- A push chain leaves its column between two steel guide plates, set 44 apart. This piece fills the front of that gap above the chain and carries the rubber buffer that ends the return stroke.
- Datum: the plates' vertical front edge, and the line of the chain's pins.
- The chain's plates reach 22 above the line. Between them it is open, 20 wide, down to bushes whose tops are 11 above the line. The column's sheet shell begins at 188. From there up, plates and shell stand 57 and 63 forward of the edge, open below, with the chain running inside.
- The buffer has an M8 stud 20 long. Its axis is 42 above the line, in the middle of the gap, pointing forward.
- Each guide plate is 12 thick with a 15 mm cheek outside. M6 × 40 screws pass both, 32 behind the edge, at heights 73 and 163.
- The pinion's teeth come no nearer than 100 behind the edge.
- If the end switch fails, the drive presses 5.8 kN on this buffer.
- Number: 20 a year.

Three jobs meet here: spacing the plates, closing the gap and stopping the head. A solid block does all three, so I saw it from 50 mm square S235 bar, mill it to thickness and tap it. Its thickness is the gap, 44.

It stands from 28 to 186 above the pin line. That leaves 6 mm over the chain's plates and 2 mm under the shell. A depth of 50 holds the buffer's whole stud and puts metal all round the M6 threads.

The column overhangs the block's front and is open below, a hole 60 × 44 with the moving chain about 75 mm up. A plain block would let fingers in there, so this one has a lip of 60 × 8 flat bar, level with its top and standing 60 forward, which leaves only the 2 mm under the shell. I weld it right through, so that no plating acid stays in the joint, dress the top flush and then mill lip and block to 44 together. The chain itself is open between its plates, 20 wide and 17 high under the block, and can draw a finger in. No fixed block closes that: a tongue between the plates would still trap a finger lying between two bushes. So the cart's scanners must stop the drive before a hand gets there. I have asked the designer of the safety controls for a field that reaches 2.5 m from the chain: 1.6 m/s at a walk × 0.8 s allowed for the stop, plus 1.2 m for an arm. Until that field is set, the risk stands.

Those threads run right through, so the screws enter from both sides, 13 mm deep. The buffer lies below them, which loads the lower pair most: 5.8 × 121 / 90 = 7.8 kN, or 3.9 kN a screw. That is about 195 MPa in shear on an M6, acceptable for an 8.8 screw in a fault that should be rare.

Zinc plating protects it where paint would be rubbed by assembly.

The model, in CadQuery:

```python
"""Front block.

x runs forward, y up and z across the gap. The plates' front edge is at x = -608, the line of the chain's pins at y = 652.
"""

import cadquery as cq

SHEET_T = 3
COLUMN_X = -717
COLUMN_HALF = 172
GUIDE_GAP = 44
HOUSING_X = (COLUMN_X - COLUMN_HALF + SHEET_T + 3, -608)
BLOCK_SCREWS = [(-640, 725), (-640, 815)]
FRONT_BLOCK = (50, 680, 838)
FRONT_LIP = (60, 8)  # reach and thickness; closes the column's underside to fingers
BUFFER_Z = 694


def make_front_block():
    (depth, z0, z1), (reach, lip_t) = FRONT_BLOCK, FRONT_LIP
    back, face = HOUSING_X[1] - depth, HOUSING_X[1]
    front = (
        cq.Workplane("XY")
        .polyline([
            (back, z0),
            (face, z0),
            (face, z1 - lip_t),
            (face + reach, z1 - lip_t),  # welded on
            (face + reach, z1),
            (back, z1),
        ])
        .close()
        .extrude(GUIDE_GAP)
    )
    screws = cq.Workplane("XY").pushPoints(BLOCK_SCREWS).circle(6 / 2).extrude(GUIDE_GAP)
    buffer = cq.Workplane("YZ", origin=(back, BUFFER_Z, GUIDE_GAP / 2)).circle(8 / 2).extrude(depth)
    return front.cut(screws).cut(buffer)


result = make_front_block()
```
